- Closes the sloping underside of a robot's sheet-metal tail, round two water inlets.
- Datum: middle of the plate's lower edge; sizes in mm, on the inner face.
- The tail's upper edge lies 115 behind and 124 above the datum. The side walls stand 264 from the middle at the lower edge and 235 at the upper one.
- Two pipes, 88.9 in diameter, start from a point 15 behind and 56 above the datum. They run level to the rear, 30° to either side.
- The finished tail is lowered over these pipes from straight above, and lifted off the same way.
- Road splash and dripping water; no load.
- 100 a year.

The tail has to come down over pipes that are already in place, so a closed hole is impossible. The opening must run out through the lower edge.

At the plate's rear end the pipes reach 100 × tan 30° + 44.5 / cos 30° = 109 mm from the middle. I make the opening 270 mm wide, which leaves 26 mm on each side while the tail is lowered. It runs 142 mm up the slope, to just above the pipes' crown, with about 2 mm to spare. A 27 mm strip remains at the top and ties the two legs together. The inner corners have a 25 mm radius, so that no crack starts there.

The outline follows the tail's edges and is welded to them on three sides. That holds the legs, so 2 mm DC01 is enough. The plate is flat, and a laser cuts it in one pass with no bend.

The model, in build123d:

```python
"""Tail plate. Closes the tail from below.
Drawn in its place on the robot: x forward, y left, z up from the floor. The datum, the middle of the lower edge, lies at (-610, 0, 464)."""

import math
from build123d import *

SKIN, SKIN_R, COVER_Y = 2, 2, 276
DECK_BOTTOM = 464
WELL_Z = 604
TAIL, TAIL_TAPER = [(-560, WELL_Z), (-685, 630), (-725, 588), (-610, DECK_BOTTOM)], 0.25


def block(x, y, z, plane=Plane.XY, radius=0, mode=Mode.ADD):
    """A block between the given limits, with rounded upright edges."""
    with BuildSketch(plane.offset(z[0])) as base, Locations((sum(x) / 2, sum(y) / 2)):
        RectangleRounded(x[1] - x[0], y[1] - y[0], radius) if radius else Rectangle(x[1] - x[0], y[1] - y[0])
    extrude(base.sketch, z[1] - z[0], dir=plane.z_dir, mode=mode)


def folded(facets, t, r):
    """Sheet through flat facets, each given by the corners of its inner face. A facet is bent from the first earlier one that shares an edge; other shared edges are seams."""
    facets = [[Vector(p) for p in f] for f in facets]
    normals = [sum((a.cross(b) for a, b in zip(f, f[1:] + f[:1])), Vector()).normalized() for f in facets]
    sheets, bends = [list(f) for f in facets], []

    def trim(k, a, inward, by):
        kept, depth = [], lambda p: (p - a).dot(inward) - by
        for p, q in zip(sheets[k], sheets[k][1:] + sheets[k][:1]):
            kept += [p] * (depth(p) >= 0) + ([p + (q - p) * (depth(p) / (depth(p) - depth(q)))] if depth(p) * depth(q) < 0 else [])
        sheets[k] = kept

    for j, child in enumerate(facets):
        shared = [(i, a, b) for i, f in enumerate(facets[:j]) for a, b in zip(f, f[1:] + f[:1]) if all(any((p - q).length < 1e-6 for q in child) for p in (a, b))]
        for count, (i, a, b) in enumerate(shared):
            along = (b - a).normalized()
            if not any((p - b).length + (q - a).length < 1e-6 for p, q in zip(facets[j], facets[j][1:] + facets[j][:1])):
                facets[j], normals[j] = facets[j][::-1], -normals[j]
            angle = math.atan2(normals[i].cross(normals[j]).dot(along), normals[i].dot(normals[j]))
            radius = r if angle > 0 else -r - t
            back = 0.3 if count else radius * math.tan(angle / 2)
            trim(i, a, normals[i].cross(along), back)
            trim(j, a, along.cross(normals[j]), back)
            bends += [(i, j, a, along, angle, radius, back)] * (not count)
    solids = [Solid.extrude(Face(Wire.make_polygon(s)), n * t) for s, n in zip(sheets, normals)]
    for i, j, a, along, angle, radius, back in bends:
        ends = [[(p - a).dot(along) for p in sheets[k] if abs((p - a).cross(along).length - back) < 1e-6] for k in (i, j)]
        start = a + normals[i].cross(along) * back
        p, q = start + along * max(map(min, ends)), start + along * min(map(max, ends))
        strip = Face(Wire.make_polygon([p, q, q + normals[i] * t, p + normals[i] * t]))
        solids.append(Solid.revolve(strip, abs(math.degrees(angle)), Axis(start - normals[i] * radius, along if angle > 0 else -along)))
    add(solids[0].fuse(*solids[1:]) if bends else solids[0])


def tail_y(x):
    return COVER_Y - TAIL_TAPER * max(TAIL[0][0] - x, 0)


def deck_facets(*path):
    return [[(a[0], -tail_y(a[0]), a[1]), (a[0], tail_y(a[0]), a[1]), (b[0], tail_y(b[0]), b[1]), (b[0], -tail_y(b[0]), b[1])] for a, b in zip(path, path[1:])]


under = Plane((TAIL[3][0], 0, TAIL[3][1]), x_dir=(0, 1, 0), z_dir=(TAIL[2][1] - TAIL[3][1], 0, TAIL[3][0] - TAIL[2][0]))
with BuildPart() as plate:
    folded(deck_facets(*TAIL[2:]), SKIN, SKIN_R)
    block((-135, 135), (-30, 142), (-SKIN - 1, 1), under, 25, Mode.SUBTRACT)  # way for the inlets

result = plate.part
```
